This part closes the right end of a pole-mounted switchgear box and stands it on its bracket. Datum: the plate's outer face is x = 0, the bracket's top z = 0, the box's middle y = 0. The 3 mm steel shell that is welded to it is 194 mm wide outside from z = 78 to its top at 210, and flares to 215 mm from z = 61 down to its foot at z = 36; its outside corners are rounded by 9 mm at top and skirt and by 6 mm at the inner bend. The bracket's M12 bolts stand at x = 20, y = ±80, and may stray by 5 mm across and 1 mm along. A wiring grommet needs a 20 mm hole at y = 0, z = 160. A plastic case outside is held by 4.2 mm screws from within at y = ±17, z = 103 and 193. In the worst case the box pulls up at one bolt with 1.2 kN. It stands in the rain; 1,000 are needed a year.

The plate has to be wall and foot at once, so I fold the foot outward from the same sheet, which saves a weld where the load is highest. Laser cutting and one bend need no tool of their own. S235 welds to the shell, and the whole box is coated afterwards.

The wall bends hardest below the shell's foot, where nothing stiffens it. The bolt sits 22 mm from the wall's middle. 1.2 kN there gives 26 N m, spread over about 56 mm of width. At 4 mm thick that is 177 MPa, and 182 with the pull itself, against a yield of 235; at 3 mm it would be over 300, and the wall would yield.

The foot reaches 33 mm out, which leaves 5.5 mm beyond the slots. These are 15 x 25 mm with the long way across, so a 12 mm bolt can stray 6.5 mm across and 1.5 mm along. The outline follows the shell's outside, so that the weld runs along a flush edge. The case's screws get 4.5 mm holes.

The part in OpenSCAD (millimetres):

```openscad
// Right end plate.

$fn = 96;
eps = 0.01;

SIDES = [-1, 1];
CLEAR_M4 = 4.5;
BOX_LONG = 760;
BOX_WIDE = 194;
BOX_TOP = 210;
WALL = 3;
SHELL_BEND = 6;
SKIRT_WIDE = 215;
FLARE_FOOT = 61;
FLARE_TOP = 78;
END_THICK = 4;
FEET_LONG = 826;
FOOT_SLOT = [25, 15];
FOOT_SLOTS_AT = [800, 160];
END = BOX_LONG / 2;
FACE = BOX_WIDE / 2;
CASE_SCREWS = [for (i = SIDES, j = SIDES) [i * 17, 148 + j * 45]];
CASE_PORT = [0, 160];
CASE_PORT_D = 20;

toe = FEET_LONG / 2 - END;
toe_round = 3;

function arc(radius, start, end, about) =
    let (steps = $fn / 4)
    [for (i = [0 : steps])
        let (angle = start + (end - start) * i / steps)
        about + radius * [cos(angle), sin(angle)]];

// The section of the bent sheet, with an inside radius of one thickness.
module folded() {
    bend = [END_THICK, 2 * END_THICK];
    polygon(concat(
        [[toe, 0], [toe, END_THICK]],
        arc(END_THICK, 270, 180, bend),
        [[0, BOX_TOP + eps], [-END_THICK, BOX_TOP + eps]],
        arc(2 * END_THICK, 180, 270, bend)
    ));
}

// The end view of the box, run on below the foot so that its lower corners stay square.
module outline() {
    outer = SHELL_BEND + WALL;
    side = [
        [SKIRT_WIDE / 2, -2 * outer],
        [SKIRT_WIDE / 2, FLARE_FOOT],
        [FACE, FLARE_TOP],
        [FACE, BOX_TOP]
    ];
    offset(r = outer) offset(delta = -outer)
        offset(r = -SHELL_BEND) offset(delta = SHELL_BEND)
            polygon(concat(side, [for (i = [3 : -1 : 0]) [-side[i][0], side[i][1]]]));
}

module toe_corner() {
    translate([toe - toe_round, SKIRT_WIDE / 2 - toe_round])
        difference() {
            square(toe_round + 1);
            circle(toe_round);
        }
}

module foot_slot() {
    reach = (FOOT_SLOT[0] - FOOT_SLOT[1]) / 2;
    hull()
        for (j = SIDES)
            translate([0, j * reach]) circle(d = FOOT_SLOT[1]);
}

module piercings() {
    translate(CASE_PORT) circle(d = CASE_PORT_D);
    for (at = CASE_SCREWS)
        translate(at) circle(d = CLEAR_M4);
}

difference() {
    intersection() {
        rotate([90, 0, 0])
            linear_extrude(SKIRT_WIDE + 2, center = true) folded();
        rotate([90, 0, 90])
            linear_extrude(2 * toe + 2, center = true) outline();
    }

    translate([0, 0, -eps])
        linear_extrude(END_THICK + 2 * eps) {
            toe_corner();
            mirror([0, 1]) toe_corner();
            for (j = SIDES)
                translate([FOOT_SLOTS_AT[0] / 2 - END, j * FOOT_SLOTS_AT[1] / 2])
                    foot_slot();
        }

    translate([-END_THICK - eps, 0, 0])
        rotate([90, 0, 90])
            linear_extrude(END_THICK + 2 * eps) piercings();
}
```
